The carrying handle of our underwater vehicle can't be screwed into the plastic hull where it stands, so it needs a base that passes the load to the hull's ends.

The hull tube is 160 mm across and 380 mm long; stay between its end seams. With x from its front end, it has M6 threads on top at 12 and 358 for stainless socket screws with 10 mm heads. The handle is a 10 mm stainless steel bar bent down at both ends, standing at x = 157 and 341, with an M5 thread up each foot. Below those points the hull has pockets, 12 mm wide and 3.5 mm deep.

Lifting pulls up with 150 N, shared by the feet. Between the M6 screws the hull grows and shrinks up to 1.2 mm against metal, with heat, cold and depth, and must be free to. Sea and fresh water, 20 a year.

Held at x = 12 and 358 and pulled at 157 and 341, this is a beam. The front screw carries 47 N, so the moment at the front foot is 47 × 145 ≈ 6.9 N·m.

I use 3 mm 6061, laser-cut and rolled to the hull's 80 mm radius over 38 degrees, about 54 mm wide. The curve lets it lie close to the hull, and raises its stiffness to I ≈ 400 mm⁴ against about 120 for a flat strip. The handle's screw hole takes I down to about 350 mm⁴, so the stress at the edges there is 6,900 × 4.2 / 350 ≈ 83 MPa, well inside the alloy's strength. Anodising protects it only while whole. Where the stainless handle and screws rub through it, sea water pits the aluminium, so their faces and shanks must go in with insulating paste, and the plate be rinsed after each dive in the sea.

The rear M6 hole is round and fixes the plate. The front one is a slot 9 mm long, which gives the screw 1.5 mm each way and hides under its 10 mm head when centred. The handle's M5 screws come from below, with their heads in the hull's pockets. The corners are rounded to 12 mm for bare hands.

The part in FreeCAD (millimetres):

```python
"""Top plate. Rolled to the hull, whose axis is its x axis."""

import math
import FreeCAD as App
import Part
from FreeCAD import Vector

CLEAR = {2.5: 2.7, 3: 3.4, 4: 4.5, 5: 5.5, 6: 6.6}  # clearance holes
HULL_R = 80
SHEET_T = 3
TOP_L, TOP_ARC, TOP_CORNER, TOP_SCREW_X = 370, 38, 12, (12, 358)
TOP_SLOT_L = 9  # under the front screw's head, so that the tube can grow and shrink beneath the plate
HANDLE_X = (157, 341)


def polar(radius, angle):
    return Vector(0, radius * math.cos(math.radians(angle)), radius * math.sin(math.radians(angle)))


inner, outer = [[polar(r, 90 + side * TOP_ARC / 2) for side in (1, 0, -1)] for r in (HULL_R, HULL_R + SHEET_T)]
profile = Part.Wire([
    Part.Arc(*inner).toShape(),
    Part.makeLine(inner[2], outer[2]),
    Part.Arc(*reversed(outer)).toShape(),
    Part.makeLine(outer[0], inner[0]),
])
plate = Part.Face(profile).extrude(Vector(TOP_L, 0, 0))
plate = plate.makeFillet(TOP_CORNER, [e for e in plate.Edges if abs(e.Length - SHEET_T) < 0.01])

cutters = []
for d, places in ((6, TOP_SCREW_X[1:]), (5, HANDLE_X)):
    for x in places:
        cutters.append(Part.makeCylinder(CLEAR[d] / 2, 3 * SHEET_T, Vector(x, 0, HULL_R - 1.5 * SHEET_T)))

r = CLEAR[6] / 2
x1 = TOP_SCREW_X[0] - TOP_SLOT_L / 2 + r
x2 = TOP_SCREW_X[0] + TOP_SLOT_L / 2 - r
z = HULL_R - 2 * SHEET_T
slot = Part.Wire([
    Part.makeLine(Vector(x1, -r, z), Vector(x2, -r, z)),
    Part.Arc(Vector(x2, -r, z), Vector(x2 + r, 0, z), Vector(x2, r, z)).toShape(),
    Part.makeLine(Vector(x2, r, z), Vector(x1, r, z)),
    Part.Arc(Vector(x1, r, z), Vector(x1 - r, 0, z), Vector(x1, -r, z)).toShape(),
])
cutters.append(Part.Face(slot).extrude(Vector(0, 0, 4 * SHEET_T)))

result = plate.cut(cutters)
Part.show(result)
```
